Needed: the threaded anchor for a clutch that hangs on the back of a printed nylon calf cuff by a single screw.
- Cuff: 4.2 mm of nylon at the screw, with a 7.5 mm hole, inside a boss 20 mm across. The boss can be shaped on the leg side to suit.
- Clutch plate: 2.7 mm thick, drawn against the cuff's outside by an M5 x 8 pan-head screw.
- The screw is tightened and undone from outside only. A foam pad 4 mm thick, with a 21 mm hole, surrounds the anchor on the leg side, and the anchor must stay below the pad's surface.
- Load: 355 N down across the joint and about 75 N pulling outward, every few steps at worst.
- The nylon must not be crushed. 24 a year.

With no access from the leg side, the anchor has to hold itself against turning. Its 15 mm flange has two flats 12 mm apart, which a matching pocket in the printed boss can hold at no extra cost. But the flats work only while the flange sits in the pocket, and the barrel doesn't keep it there: at 7 mm it is loose in the 7.5 mm hole, so a driver pressed on the screw can push a dry anchor out towards the leg, where it spins. The flange is therefore bonded into its pocket with polyurethane adhesive round the rim, left to cure before the screw is driven. The rim is 46 mm round and 1.2 mm high without its chamfer, which gives the glue 55 mm². At a cautious 2 MPa that holds 110 N, about twice a firm push of 50 N on the driver. The face that bears on the nylon stays dry, so that the glue adds nothing to the pinch.

A 7 mm barrel passes through the nylon. It is 4.1 mm long against 4.2 mm of cuff, so the clutch plate pinches the nylon by 0.1 mm and then bears on metal. The flange spreads the outward pull over the nylon and is 1.5 mm thick, well below the surface of the 4 mm pad.

The M5 thread runs through all 5.6 mm. The screw reaches 5.3 mm past the plate, so it uses nearly the whole thread and does not emerge towards the leg. The sleeve is turned and tapped in 7075, then the two flats are milled and it is anodised.

The part in CadQuery (millimetres):

```python
"""Mounting sleeve."""

import cadquery as cq

LEAD_IN = 0.3
SQUEEZE = 0.1
MOUNT_SEAT = 4.2
MOUNT_SLEEVE_D, MOUNT_FLANGE, MOUNT_FLATS = 7, (15, 1.5), 12  # the flange's rim is bonded into the cuff's pocket with polyurethane


def turned(profile):
    """A solid of revolution about z from its corners (radius, z)."""
    return cq.Workplane("XZ").polyline(profile).close().revolve(360, (0, 0, 0), (0, 1, 0))


def sleeve_profile(d, length, flange):
    """A flanged sleeve nut, from its barrel's end to its flange's back. The flange bears at z = 0."""
    r, rim, back = d / 2, flange[0] / 2, -flange[1]
    return [(r - LEAD_IN, length), (r, length - LEAD_IN), (r, 0), (rim, 0), (rim, back + LEAD_IN), (rim - LEAD_IN, back)]


MOUNT_SLEEVE = sleeve_profile(MOUNT_SLEEVE_D, MOUNT_SEAT - SQUEEZE, MOUNT_FLANGE)

sleeve = (
    turned([(0, MOUNT_SLEEVE[0][1]), *MOUNT_SLEEVE, (0, MOUNT_SLEEVE[-1][1])])
    .intersect(cq.Workplane("XY").box(MOUNT_FLATS, 2 * MOUNT_FLATS, 2 * MOUNT_FLATS))
    .faces(">Z")
    .workplane(origin=(0, 0, 0))
    .hole(5)
)

result = sleeve
```
